Design the lever that swings the thumb's rod on a hand exoskeleton. Datum is the middle of its hinge.
- The hinge pin is 3 mm, runs across the hand and rises 25° to the right. It turns in a pressed bush, 4.5 outside and 8 long, between lugs 8.6 mm apart.
- The rod stands on an upright M4 stud, 10 mm behind, 24 up and 1 to the right. A 2 mm key pin stands 6 mm from the stud, 35° left of forward.
- A push stem, 5 mm in diameter, has its roller (4 × 2.5 mm) 23 behind, 34 up and 1 to the right. The roller sits in a fork 2.7 mm wide, canted like the hinge. From there it moves 3.2 back and 25.2 forward, with up to 14 N.

A wall stands 8.7 mm to the left. A lug of the index finger's hinge stands 5.3 to 7.7 mm to the right; it reaches 12 mm up, and forward to 1 mm behind the datum. The index finger's rocker begins 8 mm to the right, and its rod, with an eye of 5 mm radius, stands above it. Indoor use, 150 a year.

The stud is upright but the hinge is canted, so the part has two sets of faces. I mill the outline flat from an 11 mm thick block of 7075, then hold it in jaws canted 25° and cut hub, ear and slot square to the pin.

The roller's distance from the hinge changes as the lever turns, so it runs in a slot, 4.1 mm wide with 10 mm between end centres. The ear is thinned to 2.4 mm to enter the 2.7 mm fork. The hub is 8 mm wide, which leaves 0.3 mm to each lug.

The deck is tapped 8 mm deep for the stud. It reaches 8 mm ahead of it, to carry the key pin in a 1.98 mm hole for a press fit. As the lever swings, the deck's front dips and moves right, so its corner on that side is cut away for the index rod. A 5 mm hole through the body saves a little weight. Hard anodising protects the slot from the roller.

CAD program (CadQuery, mm):

```python
"""Thumb rocker: x forward, y up and z level to the right, from the middle of its hinge."""

import math
import cadquery as cq

PRESS = 0.02
LEAD_IN = 0.3
PITCH = 11
ROW = [PITCH * k for k in range(-2, 3)]
STEM_Z = 41
OPEN = -3
OVERRUN = 0.2  # the stem can go so far back beyond OPEN
STEM_D = 5
PIN_Y = 165
ROLLER_D = 4
STEM_BACK = OPEN - OVERRUN
HINGE_BUSH_D = 4.5
ROCKER_W = 8
DECK_Z = 31
DECK_REAR = 5.7
DECK_T = 8
ROCKER_CORNER = 1.8
EAR_T, EAR_HALF, SLOT_PLAY, SLOT_SPARE, FORK_ROOM = 2.4, 3.9, 0.1, 0.3, 0.8
THUMB_HINGE, THUMB_CANT = (-23, 188, 7), 25
THUMB_PLATE, THUMB_BOSS, THUMB_WAIST = (-5, 6), 5, 10.5  # faces from the hinge; how high the hub reaches
THUMB_RELIEF = (-7, 12.5)  # the deck's corner is cut away for the index rod: from so far forward, and so far along the pin
THUMB_WINDOW = (-4.5, 11, 5)
KEY_D = 2
KEY_IN = 4
KEY_AT = 6
STUD_Y = 178
STUD_HOLE = (8, 9.5)
THUMB_ARCH = [(36, 14), (65, 3), (78, -27)]
INDEX_ARCH = [(38, 22), (78, 33), (113, 23), (132, 1), (137, -18)]
LONG_ARCH = [(38, 22), (76, 33), (111, 19), (131, -5), (137, -25)]
LITTLE_ARCH = [(40, 7), (79, -14), (96, -37)]
DIGITS = {
    "thumb": ("Thumb rod", THUMB_ARCH, 35, 9, 6),
    "index": ("Index rod", INDEX_ARCH, 11, -11, -0.5),
    "middle": ("Long rod", LONG_ARCH, -1.5, -3, -0.5),
    "ring": ("Long rod", LONG_ARCH, -8.5, -14, -0.5),
    "little": ("Little rod", LITTLE_ARCH, -19, 0, 3.5),
}
FAR = 250


def polar(radius, angle, centre=(0, 0)):
    return centre[0] + radius * math.cos(math.radians(angle)), centre[1] + radius * math.sin(math.radians(angle))


def slab(x0, x1, y0, y1, z0, z1):
    """A box between limits."""
    return cq.Workplane(origin=(x0, y0, z0)).box(x1 - x0, y1 - y0, z1 - z0, centered=False)


def turned(steps, plane="XZ", origin=(0, 0, 0)):
    """A solid of revolution about the plane's upright axis through points (diameter, height)."""
    return (
        cq.Workplane(plane, origin=origin)
        .polyline([(d / 2, h) for d, h in steps])
        .close()
        .revolve(360, (0, 0, 0), (0, 1, 0))
    )


def bore(d, mouth, floor):
    """The tool for an upright hole from z = mouth to z = floor, with a lead-in."""
    way = math.copysign(LEAD_IN, floor - mouth)
    return turned([(0, mouth), (d + 2 * LEAD_IN, mouth), (d, mouth + way), (d, floor), (0, floor)])


ACROSS = cq.Location((0, 0, 0), (1, 0, 0), 90) * cq.Location((0, 0, 0), (0, 1, 0), 90)  # x forward, y up, z along a hinge
THUMB_AXIS = cq.Location(THUMB_HINGE, (0, 1, 0), -THUMB_CANT) * ACROSS


def straights(wheels):
    """Start, end and heading of each straight of a line that runs round wheels (x, y, radius): left about a positive radius, right about a negative one."""
    runs = []
    for (x0, y0, r0), (x1, y1, r1) in zip(wheels, wheels[1:]):
        heading = math.degrees(math.atan2(y1 - y0, x1 - x0) - math.asin((r1 - r0) / math.hypot(x1 - x0, y1 - y0)))
        runs.append((polar(r0, heading - 90, (x0, y0)), polar(r1, heading - 90, (x1, y1)), heading))
    return runs


def ear_of(behind, lever):
    """The ear for a stem whose pin stands so far behind the hinge and so high over it: its lean, that lever, and both ends of its slot."""
    return math.degrees(math.atan2(behind, lever)), lever, (lever - SLOT_SPARE, math.hypot(behind - STEM_BACK, lever))


def ear_point(radius, lean):
    return polar(radius, 90 + lean)


def ear_root(lever):
    """Beyond this radius the ear is thinned for the stem's fork."""
    return lever - STEM_D / 2 - FORK_ROOM


def rocker_plate(hinge_y, hinge_z, boss, tip, lean, deck_front, z0, z1):
    """A deck for the stud over the hinge's boss, and behind it an ear that leans back to its tip."""
    stud, deck = STUD_Y - hinge_y, DECK_Z - hinge_z
    back, front = stud - DECK_REAR, stud + deck_front
    root = tip[1] + (EAR_HALF - (back - tip[0]) * math.cos(math.radians(lean))) / math.sin(math.radians(lean))
    runs = straights([(back, root, 0), (*tip, EAR_HALF), (0, 0, boss), (front, deck - DECK_T / 2, 0)])
    outline = cq.Workplane(origin=(0, 0, z0)).moveTo(*runs[0][0]).lineTo(*runs[0][1])
    for a, b, _ in runs[1:]:
        outline = outline.tangentArcPoint(a, relative=False).lineTo(*b)
    return (
        outline.lineTo(front, deck)
        .lineTo(back, deck)
        .close()
        .extrude(z1 - z0)
        .edges(cq.selectors.NearestToPointSelector((back, deck, (z0 + z1) / 2)))
        .fillet(ROCKER_CORNER)
    )


CANTED = cq.Location((0, 0, 0), (1, 0, 0), -THUMB_CANT)  # in the thumb rocker: z along its pin
THUMB_PIN = (THUMB_AXIS.inverse * cq.Location((ROW[0], PIN_Y, STEM_Z))).toTuple()[0]  # the stem's pin, seen along the thumb's
THUMB_LEAN, THUMB_LEVER, THUMB_SLOT = ear_of(-THUMB_PIN[0], THUMB_PIN[1])
THUMB_STUD = (STUD_Y - THUMB_HINGE[1], DECK_Z - THUMB_HINGE[2], ROW[0] - THUMB_HINGE[0])
KEY_PLACE = polar(KEY_AT, -DIGITS["thumb"][2], THUMB_STUD[::2])  # x and z


def thumb_rocker_plate():
    inner, tip = (
        (CANTED * cq.Location((*ear_point(radius, THUMB_LEAN), THUMB_PIN[2]))).toTuple()[0] for radius in THUMB_SLOT
    )
    lean = math.degrees(math.atan2(inner[0] - tip[0], tip[1] - inner[1]))
    return rocker_plate(*THUMB_HINGE[1:], THUMB_BOSS, tip[:2], lean, KEY_AT + KEY_D, *THUMB_PLATE)


def tapped(place, d, drill, depth, drilled):
    """The tool for a blind tapped or reamed hole down from a place, ending in the drill's point."""
    steps = [(0, 0), (d, 0), (d, -depth), (drill, -depth), (drill, -drilled), (0, -drilled - 0.3 * drill)]
    return turned(steps, "XY", place)


hub, root = ROCKER_W / 2, ear_root(THUMB_LEVER)
window = (
    cq.Workplane(origin=(0, 0, THUMB_PLATE[0]))
    .center(*THUMB_WINDOW[:2])
    .circle(THUMB_WINDOW[2] / 2)
    .extrude(THUMB_PLATE[1] - THUMB_PLATE[0])
)
rocker = thumb_rocker_plate().cut(window)

# hub, relief and ear are cut with z along the pin
rocker = (
    rocker.rotate((0, 0, 0), (1, 0, 0), THUMB_CANT)
    .cut(slab(-FAR, FAR, -FAR, FAR, -FAR, -hub))
    .cut(slab(-FAR, FAR, -FAR, THUMB_WAIST, hub, FAR))
    .cut(slab(THUMB_RELIEF[0], FAR, -FAR, FAR, THUMB_RELIEF[1], FAR))
    .cut(bore(HINGE_BUSH_D, -hub, hub))
)
for z0, z1 in ((-FAR, THUMB_PIN[2] - EAR_T / 2), (THUMB_PIN[2] + EAR_T / 2, FAR)):
    rocker = rocker.cut(slab(-FAR, FAR, root, FAR, z0, z1).rotate((0, 0, 0), (0, 0, 1), THUMB_LEAN))
ear_slot = (
    cq.Workplane(origin=(*ear_point(sum(THUMB_SLOT) / 2, THUMB_LEAN), THUMB_PIN[2]))
    .slot2D(THUMB_SLOT[1] - THUMB_SLOT[0] + ROLLER_D + SLOT_PLAY, ROLLER_D + SLOT_PLAY, 90 + THUMB_LEAN)
    .extrude(EAR_T, both=True)
)
rocker = rocker.cut(ear_slot).rotate((0, 0, 0), (1, 0, 0), -THUMB_CANT)

# stud and key, down into the deck
rocker = rocker.cut(tapped(THUMB_STUD, 4, 3.3, *STUD_HOLE)).cut(
    tapped((KEY_PLACE[0], THUMB_STUD[1], KEY_PLACE[1]), KEY_D - PRESS, KEY_D - 0.2, KEY_IN, KEY_IN + 1)
)

result = rocker
```
